- Part of a small magnetic stop that is set by hand anywhere on a steel table, to position glass sheets.
- Datum: centre of this part, z = 0 on top of the stop's base shoe, a non-magnetic plate 25 x 35 mm with its own centre at y = 2.5.
- Two neodymium blocks, 10 x 10 x 4 mm, lie on the shoe with their centres at y = 10 and y = -10. Their poles are on the square faces, and their edges are rounded 0.3 mm.
- The steel table is 1 mm below the magnets. This part should lead the field from their tops back down to it.
- A knob with a 10 mm neck and an M4 thread goes on top, in the centre. Its screw comes from below, with a head 7.6 mm across and 2.2 mm high between the magnets.
- Handled daily, wiped with isopropanol.
- Two per product, so 400 a year.

To lead the field back to the table the part must be magnetic steel and reach down beside the magnets. A channel does that with two bends: a 1 mm top lying on the magnets and two legs that come down level with their lower faces.

The channel is 30 mm long, the length of the two magnets with their gap, and 5 mm high. It is 12.5 mm wide outside, which leaves 10.5 mm inside, so each magnet has 0.25 mm on either side. Not all of that is free for placing: between the bends the top is flat for 9.5 mm, and the magnet's own flat is 9.4 mm, so more than 0.05 mm off centre it rides up on a bend. A 0.2 mm shim on either side keeps it centred while the adhesive sets.

DC01 sheet is soft, takes the 0.5 mm inside bend radius and carries a magnetic field well. I cut the blanks by laser, since 400 a year do not pay for a press tool. One 4.5 mm hole in the centre passes the knob's M4 screw. Bare steel would rust under fingers, so the part is tumbled and nickel plated.

The model, in CadQuery:

```python
"""Guide yoke. A steel channel over the magnets; z = 0 is its top."""

import cadquery as cq

M4_CLEAR = 4.5
YOKE_W, YOKE_L, YOKE_H, YOKE_T, YOKE_BEND = 12.5, 30, 5, 1, 0.5

channel = (
    cq.Workplane("XY", origin=(0, 0, -YOKE_H))
    .box(YOKE_W - 2 * YOKE_T, YOKE_L, YOKE_H - YOKE_T, centered=(True, True, False))
    .edges("|Y and >Z")
    .fillet(YOKE_BEND)
)

yoke = (
    cq.Workplane("XY", origin=(0, 0, -YOKE_H))
    .box(YOKE_W, YOKE_L, YOKE_H, centered=(True, True, False))
    .edges("|Y and >Z")
    .fillet(YOKE_BEND + YOKE_T)
    .cut(channel)
    .faces(">Z")
    .workplane(origin=(0, 0, 0))
    .hole(M4_CLEAR)
)

result = yoke
```
